Wires pass through the middle of a robot's elbow reducer. This part keeps them off the fast shaft around them, and keeps the reducer's grease out of their way. 300 a year are needed.

Distances run from the seat in the reducer's carrier toward the motor.

- Carrier: bore 40.1 mm. The seat lies in a recess 72 mm across and 10 deep, with an O-ring of 45 mm bore, 2 mm cord, and three M4 threads on a 60 mm circle.
- Fast shaft: bore 44 mm, about 900 rpm at most.
- Lip seal for a 40 mm shaft, from 89.5 to 96.5 mm. It turns against this part at up to 160 deg/s and is pushed on from the far end.
- The gear case ends at 108 mm.
- A nylon liner, 33.8 mm outside, is bonded in.
- Grease outside; dry air and wires inside.

The seal's bore and the carrier's bore both ask for 40 mm outside, and that leaves 2 mm all round to the fast shaft. A bore of 34 takes the liner with room for adhesive and leaves a 3 mm wall.

A flange 70 mm across and 4 thick lies in the recess. It covers the O-ring and takes three M4 screws, whose heads stay below the recess's rim. The tube ends flush with the gear case, 108 mm from the seat. Over its last 3 mm it tapers to 38, so the seal's lip opens gradually as the case goes on.

The part is round throughout, so it is turned and bored from both ends. Its three holes are drilled in a jig. C45 is chosen because the seal's track can be hardened and then ground; a soft track would wear under the lip.

The part in CadQuery (millimetres):

```python
"""Small cable sleeve. z = 0 is the flange's outer face and +z points to the motor, so the carrier's seat is at z = 4."""

import cadquery as cq

EDGE = 0.5  # lead-in chamfer
SEAL_LEAD, SEAL_RISE = 3, 1  # the taper over which a lip seal goes onto its track
CLEAR = {3: 3.4, 4: 4.5, 5: 5.5, 6: 6.6, 8: 9, 10: 11, 12: 13.5, 16: 17.5, 20: 22}
SERVO_OUT = 42
BACK, OUT, SLEEVE = 20, 50, 40
GEAR_LIFT = 7
SLEEVE_WALL = 3

top = BACK + GEAR_LIFT - 1 + SERVO_OUT
d, bore, length = SLEEVE, SLEEVE - 2 * SLEEVE_WALL, OUT - 6 + top
r, bore_r, flange_r = d / 2, bore / 2, (d + 30) / 2

# The section of the turned piece, with its square outside corners broken
sleeve = (
    cq.Workplane("XZ")
    .polyline([
        (bore_r + EDGE, 0),
        (flange_r - EDGE, 0),
        (flange_r, EDGE),
        (flange_r, 4 - EDGE),
        (flange_r - EDGE, 4),
        (r, 4),
        (r, length - SEAL_LEAD),
        (r - SEAL_RISE, length),
        (bore_r + EDGE, length),
        (bore_r, length - EDGE),
        (bore_r, EDGE),
    ])
    .close()
    .revolve(360, (0, 0, 0), (0, 1, 0))
)

sleeve_screws = (
    cq.Workplane("XY")
    .polarArray((d + 20) / 2, 60, 360, 3)
    .circle(CLEAR[4] / 2)
    .extrude(4)
)

result = sleeve.cut(sleeve_screws)
```
